A small cutting lever swings on a bronze bush under the base of a cloth cutter. The bush comes up through a steel foot and has to be clamped to it from above.

- Datum: the foot's top face, with a 6.5 mm hole for the bush.
- The bush ends 0.4 mm below this face. It has an M4 thread right through, and its lower end is 5.3 mm below the face, close to the table.
- The part lies in an opening of the deck. The nearest wall is 7.5 mm from the hole's centre, and the deck's top is 3 mm above the foot.
- Cloth slides over it, so nothing may stand above the deck or below the bush.
- It must come off with a hand tool when the lever is changed.
- Quantity: 4,000 a year.

The clamping screw needs a seat that bridges the 6.5 mm hole and stays under the deck. A turned ring of 12 mm diameter bears on the foot all round the hole and leaves 1.5 mm to the nearest wall.

I make it 2.7 mm thick, 0.3 mm below the deck's top. A 9 mm countersink takes the head of an M4 countersunk screw level with the ring. The cone goes 2.35 mm deep and leaves a short 4.3 mm bore below it. An 8 mm screw then reaches 8 − 2.7 = 5.3 mm below the foot's face, which is exactly the bush's lower end. It uses the whole thread and doesn't reach toward the table.

The bush stops 0.4 mm short of the face, so the ring presses on the foot and not on the bush. Free-cutting steel suits turning from bar, and blackening adds almost no thickness. A 0.2 mm chamfer takes the sharpness off the upper rim.

CAD program (OpenSCAD, mm):

```openscad
// Collar.

$fn = 96;

SINK_D = 9;
COLLAR_D = 12;
COLLAR_BORE = 4.3;
COLLAR_T = 2.7;
CHAMFER = 0.2;

// 90 degree countersink: as deep as it is wide on each side
sink_depth = (SINK_D - COLLAR_BORE) / 2;

rotate_extrude()
    polygon([
        [COLLAR_BORE / 2, 0],
        [COLLAR_D / 2, 0],
        [COLLAR_D / 2, COLLAR_T - CHAMFER],
        [COLLAR_D / 2 - CHAMFER, COLLAR_T],
        [SINK_D / 2, COLLAR_T],
        [COLLAR_BORE / 2, COLLAR_T - sink_depth]
    ]);
```
